The top of a small servo closes the gear room and carries the mounting. Datum: centre of the servo's base, z up, mm.
- Case below: rim z 24, 40.1 × 19.8; lip 38.07 × 17.77, 1.4 high.
- Screws 1.7 from below at x ±17.85, y ±7.7, tips z 29.8.
- Mounting plate: top z 26.5, cut-out 41 × 20.5, four 4.6 holes on 48.5 × 10.
- Output axis x 10: wheel 17.1 across, top z 29.95. Bush 9.04 × 2.4, bottom z 33.5, 51 N sideways. Shaft 5.9; the horn starts at z 37.
- Pins 1.5 need upper support: x −1.1, top z 34.1; x −10.1, top z 34.2. Their gears end at z 33.0 and 32.9. The one at x −1.1, the third gear, is 14.25 across from z 30.4 up and has a recess 9.4 wide down to z 31.7.
- A lug on the output gear, 2.4 wide, radius 7, top z 32.9, must stop 95° either side of +x, at 0.35 N m.
- 100,000 a year.

What matters most is that the bush and both pins stand on true centres. One core of the ABS injection mould forms their seats together with the gear room.

The bush seat is 9.0 mm, a 0.04 press, inside a 1.2 mm wall. A cone above it closes the roof down to a 6.3 mm shaft hole. The cone ends at z 36.7 (`CONE_Z`), which leaves the horn 0.25 mm at worst, and 0.8 mm of roof over the bush. If it ended at z 37, level with the underside of the horn, the horn would rub on it once the output gear settles by its 0.05 mm end play. The pin seats are 1.51 mm. The one at x −1.1 reaches into the gear's recess, so it takes in 2.3 mm of the pin without added height.

The lug meets two ribs at about 5.9 mm from the axis, so each takes 0.35 / 0.0059 = 59 N. A buttress behind each rib carries that into the roof.

The tabs are 2.5 mm thick and 55 mm over their ends, flat underneath where they rest on the plate. The parting line steps up to that face. Side walls are 1 mm and the roof 1.2 mm, and the ceiling follows the outside so that the wall stays even.

CAD program (build123d, mm):

```python
"""Gear cover."""

import math
from build123d import *

DRAFT = 0.5
LEAN = math.tan(math.radians(DRAFT))
CASE_L, CASE_W, CASE_R = 40.5, 20.2, 1  # at the lower seam
LOWER_SEAM, UPPER_SEAM = 3, 24
TAPER = 2 * (UPPER_SEAM - LOWER_SEAM) * LEAN
COVER_L, COVER_W = CASE_L - TAPER, CASE_W - TAPER  # at the upper seam
SEAM_BREAK, EDGE_BREAK = 0.1, 0.2
TAB_SPAN, TAB_W, TAB_Z, TAB_T, TAB_R, TAB_BLEND = 55, 18, 26.5, 2.5, 1, 0.3
MOUNT_X, MOUNT_Y, MOUNT_D = 48.5, 10, 4.6  # standard servo mount, for a 41 x 20.5 cut-out
ROOF_Z, SHOULDER_Z, SLOPE_X, EDGE_R = 35.2, 32.5, -2.4, 0.5
BEVEL_X, BEVEL_Z = 18.5, 33.4  # bevel of the lead end
HUMP_W, RAMP_FOOT_X, RAMP_TOP_X = 17.8, -19.2, -16.2
PANEL_X0, PANEL_X1, PANEL_W, PANEL_DEPTH = -14.8, -3.2, 16.8, 0.2
MARK_X, MARK_D, MARK_DEPTH = -5.9, 2.2, 0.3
PLATE_X, PLATE_W, PLATE_R, PLATE_Z = -1.2, 18.3, 0.9, 35.6
NOTCH_X, NOTCH_R = -1.8, 2.9
CONE_FOOT_D, CONE_TOP_D, CONE_Z = 14.4, 11, 36.7  # ends below the horn, which starts at 37
STAGE_1 = (0.3, 9, 51, 0.5, 20, 0.85, 0.05)  # a gear pair: module, pinion teeth, wheel teeth; the tooth-form figures after them aren't used here
STAGE_4 = (0.6, 10, 27, 0.25, 25, 0.95, 0.03)


def centres(stage):
    return stage[0] * (stage[1] + stage[2]) / 2


OUTPUT_X = 10
MIDDLE_X = OUTPUT_X - centres(STAGE_4)
MOTOR_X = MIDDLE_X - centres(STAGE_1)
END_PLAY, TOP_PLAY = 0.05, 0.1  # under each gear, and under the cover's pin seats and the bush
DECK_Z, PAD_H = 22.7, 0.2  # top of the gear deck, and the thrust pad on it
PIN_D, LONG_PIN_L, SHORT_PIN_L, LONG_PIN_Z, SHORT_PIN_Z = 1.5, 13, 9, 21.1, 25.2  # needle rollers
COVER_SEAT_D = PIN_D + 0.01
PIN_END_ROOM = 0.1
FIRST_Z = DECK_Z + PAD_H + END_PLAY
FIRST_H = 3.1
SECOND_Z = 24.3
SECOND_H = 8.6
THIRD_Z = FIRST_Z + FIRST_H + END_PLAY
THIRD_H = 6.9
THIRD_RECESS = 1.3
HUB_D, BORE_LEAD = 3.4, 0.15  # thrust faces round the pins, and the bores' lead-in
OUTPUT_Z = 24.5
OUTPUT_SHOULDER = 8.9
LUG_W = 2.4
OVERTRAVEL = 5
STOP_T, STOP_Y, STOP_L, STOP_Z = 1.2, 4.8, 4.6, 31.4  # ribs in the cover
BUTTRESS_Y, BUTTRESS_L = 5.9, 3.2  # backs each rib
BUSH_D = 9
BUSH_L = 2.4
BUSH_Z = OUTPUT_Z + OUTPUT_SHOULDER + TOP_PLAY
SHAFT_HOLE_D = 6.3
WALL = 1.2
CORNER_R, ROOT_R, LEAD_IN = 0.7, 0.3, 0.3  # upright inside corners, roots of walls, mouths of seats
CEILING_Z, PLATE_CEILING_Z = ROOF_Z - WALL, PLATE_Z - WALL
COVER_WALL = 1
SCREW_X = 17.85
SCREW_Y = 7.7
SCREW_CLEAR_D = 2
SCREW_PILOT_D = 1.3
POST_D = 4.2
UP = (Align.CENTER, Align.CENTER, Align.MIN)
DOWN = (Align.CENTER, Align.CENTER, Align.MAX)
SCREWS = [(sx * SCREW_X, sy * SCREW_Y) for sx in (-1, 1) for sy in (-1, 1)]


def level(z):
    return Plane.XY.offset(z)


def outline_at(z, length, width, inset=0):
    """The case's plan at height z, drawn in by inset."""
    with BuildSketch(level(z)) as plan:
        RectangleRounded(length - 2 * inset, width - 2 * inset, CASE_R - inset)
    return plan.sketch


def room_at(z, length, width, post_d, corner=0):
    """A room inside the walls, less the four corner posts; corner rounds it where posts and walls meet."""
    with BuildSketch(level(z)) as plan:
        Rectangle(length, width)
        for x, y in SCREWS:
            with Locations((x + math.copysign(post_d / 2, x), y + math.copysign(post_d / 2, y))):
                RectangleRounded(2 * post_d, 2 * post_d, post_d / 2, mode=Mode.SUBTRACT)
        if corner:
            fillet([v for v in plan.vertices() if math.isclose(abs(v.X), length / 2) or math.isclose(abs(v.Y), width / 2)], corner)
    return plan.sketch


def edges_at(part, z):
    """The level edges of a part at height z."""
    return part.edges().filter_by(lambda edge: all(abs((edge @ t).Z - z) < 1e-4 for t in (0, 0.5, 1)))


def drafted(plan, amount, angle=DRAFT):
    """A plan raised (or sunk) by amount, its sides leaning in by angle."""
    with BuildPart() as prism:
        for island in plan.faces():
            with BuildPart():
                straight = extrude(island, amount, dir=(0, 0, 1))
                draft([face for face in straight.faces() if abs(face.normal_at().Z) < 0.1], level(island.center().Z), math.copysign(1, amount) * angle)
    return prism.part


def cover_hump():
    """The level hump over the second gear, with its ramp."""
    with BuildPart() as hump:
        for z, x, width in ((SHOULDER_Z - 0.3, RAMP_FOOT_X - 0.4, HUMP_W + 0.2), (ROOF_Z, RAMP_TOP_X, HUMP_W)):
            with BuildSketch(level(z)):
                with Locations((x / 2, 0)):
                    RectangleRounded(-x, width, EDGE_R)
        loft(ruled=True)
        fillet(hump.edges().group_by(Axis.Z)[-1], EDGE_BREAK)
    return hump.part


def cover_tabs():
    with BuildPart() as tabs:
        with BuildSketch(level(TAB_Z)):
            RectangleRounded(TAB_SPAN, TAB_W, TAB_R)
        extrude(amount=TAB_T, taper=DRAFT)
        fillet(tabs.edges().group_by(Axis.Z)[-1], EDGE_BREAK)
        with Locations(level(TAB_Z)), GridLocations(MOUNT_X, MOUNT_Y, 2, 2):
            Cylinder(MOUNT_D / 2, TAB_T, align=UP, mode=Mode.SUBTRACT)
    return tabs.part


def cover_room():
    """The gear room: it follows the sloped shoulders, and rises into the hump."""
    length, width = COVER_L - 2 * COVER_WALL, COVER_W - 2 * COVER_WALL
    with BuildPart() as room:
        add(drafted(room_at(UPPER_SEAM, length, width, POST_D, CORNER_R), CEILING_Z - UPPER_SEAM))
        fillet(edges_at(room, CEILING_Z), ROOT_R)
        with BuildSketch(Plane.XZ):  # under the ramp and the bevel
            Polygon((-length / 2, UPPER_SEAM), (length / 2, UPPER_SEAM), (length / 2, BEVEL_Z - 0.6), (BEVEL_X - 0.7, CEILING_Z),
                    (RAMP_TOP_X + 0.5, CEILING_Z), (-length / 2, SHOULDER_Z - 1.7), align=None)
        extrude(amount=width, both=True, mode=Mode.INTERSECT)
        for side in (-1, 1):  # under the shoulders
            with BuildPart(mode=Mode.SUBTRACT):
                with BuildSketch(Plane.XZ.offset(side * (HUMP_W / 2 - WALL))):
                    Polygon((-COVER_L / 2, SHOULDER_Z - WALL), (SLOPE_X, CEILING_Z), (-COVER_L / 2, CEILING_Z), align=None)
                shoulder = extrude(amount=side * 2 * WALL)
                draft(min(shoulder.faces().filter_by(Plane.XZ), key=lambda face: abs(face.center().Y)), level(CEILING_Z), -4 * DRAFT)
    return room.part


with BuildPart() as cover:
    add(drafted(outline_at(UPPER_SEAM, COVER_L, COVER_W), ROOF_Z - UPPER_SEAM))
    with BuildSketch(Plane.XZ):  # sloped shoulders and the bevel at the lead end
        Polygon((-COVER_L / 2, UPPER_SEAM), (COVER_L / 2, UPPER_SEAM), (COVER_L / 2, BEVEL_Z), (BEVEL_X, ROOF_Z),
                (SLOPE_X, ROOF_Z), (-COVER_L / 2, SHOULDER_Z), align=None)
    extrude(amount=COVER_W, both=True, mode=Mode.INTERSECT)
    sides = [face for face in cover.faces() if abs(face.normal_at().Z) < 0.1]
    fillet([edge for face in sides for edge in face.edges() if edge.bounding_box().min.Z > TAB_Z], EDGE_R)
    chamfer(cover.edges().group_by(Axis.Z)[0], SEAM_BREAK)
    add(cover_hump())
    add(cover_tabs())
    for side in (-1, 1):  # blend at each tab's root
        root = side * (COVER_L / 2 - (TAB_Z + TAB_T - UPPER_SEAM) * LEAN)
        with BuildSketch(Plane.XZ):
            with Locations((root, TAB_Z + TAB_T)):
                Rectangle(2 * TAB_BLEND, 2 * TAB_BLEND)
            with Locations((root + side * TAB_BLEND, TAB_Z + TAB_T + TAB_BLEND)):
                Circle(TAB_BLEND, mode=Mode.SUBTRACT)
        extrude(amount=TAB_W / 2 - 0.25, both=True)
    with BuildSketch(level(ROOF_Z)):  # raised plate
        with Locations(((PLATE_X + BEVEL_X) / 2, 0)):
            RectangleRounded(BEVEL_X - PLATE_X, PLATE_W, PLATE_R)
        with Locations((NOTCH_X, 0)):
            Circle(NOTCH_R, mode=Mode.SUBTRACT)
    extrude(amount=PLATE_Z - ROOF_Z)
    fillet(cover.edges().group_by(Axis.Z)[-1], 0.15)
    with Locations((OUTPUT_X, 0, PLATE_Z)):
        Cone(CONE_FOOT_D / 2, CONE_TOP_D / 2, CONE_Z - PLATE_Z, align=UP)
    with BuildSketch(level(ROOF_Z)):  # label panel
        with Locations(((PANEL_X0 + PANEL_X1) / 2, 0)):
            RectangleRounded(PANEL_X1 - PANEL_X0, PANEL_W, EDGE_BREAK)
    extrude(amount=-PANEL_DEPTH, mode=Mode.SUBTRACT)
    with Locations((MARK_X, 0, ROOF_Z - PANEL_DEPTH - MARK_DEPTH)):  # round mark with a pip
        Cone(MARK_D / 2 - MARK_DEPTH, MARK_D / 2, MARK_DEPTH, align=UP, mode=Mode.SUBTRACT)
        Cone(MARK_D / 5, MARK_D / 8, MARK_DEPTH / 2, align=UP)

    add(cover_room(), mode=Mode.SUBTRACT)
    with BuildSketch(level(CEILING_Z)):  # the ceiling follows the raised plate
        with Locations((PLATE_X + WALL, 0)):
            RectangleRounded(SCREW_X - POST_D / 2 - PLATE_X - 2 * WALL, PLATE_W - 2 * WALL, CORNER_R, align=(Align.MIN, Align.CENTER))
        with Locations((NOTCH_X, 0)):
            Circle(NOTCH_R + WALL, mode=Mode.SUBTRACT)
    extrude(amount=PLATE_CEILING_Z - CEILING_Z, mode=Mode.SUBTRACT)
    with Locations((MARK_X, 0, CEILING_Z)):  # keeps the wall under the mark
        Cone(MARK_D / 2 + 0.2, MARK_D / 2 + 0.8, MARK_DEPTH + 0.1, align=DOWN)
    for x, y in SCREWS:  # pilot holes with lead-ins, cored up to the roof
        depth = (BEVEL_Z if x > 0 else SHOULDER_Z - WALL) - UPPER_SEAM
        with Locations((x, y, UPPER_SEAM)):
            Cone(SCREW_PILOT_D / 2 + 0.04, SCREW_PILOT_D / 2 + 0.04 - depth * LEAN, depth, align=UP, mode=Mode.SUBTRACT)
            Cone(SCREW_CLEAR_D / 2, SCREW_PILOT_D / 2, LEAD_IN, align=UP, mode=Mode.SUBTRACT)
    for x, boss_z, pin_top, mouth in ((MIDDLE_X, THIRD_Z + THIRD_H - THIRD_RECESS + TOP_PLAY, LONG_PIN_Z + LONG_PIN_L, LEAD_IN),
                                      (MOTOR_X, SECOND_Z + SECOND_H + TOP_PLAY, SHORT_PIN_Z + SHORT_PIN_L, BORE_LEAD)):
        with Locations((x, 0, boss_z)):  # pin seats, chamfered clear of the third gear's teeth
            Cone(HUB_D / 2 - LEAD_IN, HUB_D / 2, LEAD_IN, align=UP)
            with Locations((0, 0, LEAD_IN)):
                Cone(HUB_D / 2, HUB_D / 2 + (CEILING_Z - boss_z) / 5, CEILING_Z - boss_z - LEAD_IN, align=UP)
            Cylinder(COVER_SEAT_D / 2, pin_top + PIN_END_ROOM - boss_z, align=UP, mode=Mode.SUBTRACT)
            Cone(COVER_SEAT_D / 2 + mouth, COVER_SEAT_D / 2, mouth, align=UP, mode=Mode.SUBTRACT)
    with BuildSketch(level(STOP_Z)):  # two buttressed ribs stop the output gear's lug, past the end of its travel
        for side in (-1, 1):
            with Locations(Location((OUTPUT_X, 0), side * OVERTRAVEL)), Locations((-LUG_W / 2, side * (STOP_Y + STOP_L / 2))):
                Rectangle(STOP_T, STOP_L, align=(Align.MAX, Align.CENTER))
            with Locations((OUTPUT_X - LUG_W / 2 - STOP_T, side * BUTTRESS_Y)):
                Rectangle(BUTTRESS_L, STOP_T, align=(Align.MAX, Align.CENTER))
    extrude(amount=PLATE_CEILING_Z - STOP_Z)
    with Locations((OUTPUT_X, 0, BUSH_Z)):  # bush seat and shaft hole
        Cylinder(BUSH_D / 2 + WALL, PLATE_CEILING_Z - BUSH_Z, align=UP)
        Cylinder(BUSH_D / 2, BUSH_L, align=UP, mode=Mode.SUBTRACT)
        Cone(BUSH_D / 2 + LEAD_IN, BUSH_D / 2, LEAD_IN, align=UP, mode=Mode.SUBTRACT)
        Cylinder(SHAFT_HOLE_D / 2, CONE_Z - BUSH_Z, align=UP, mode=Mode.SUBTRACT)

result = cover.part
```
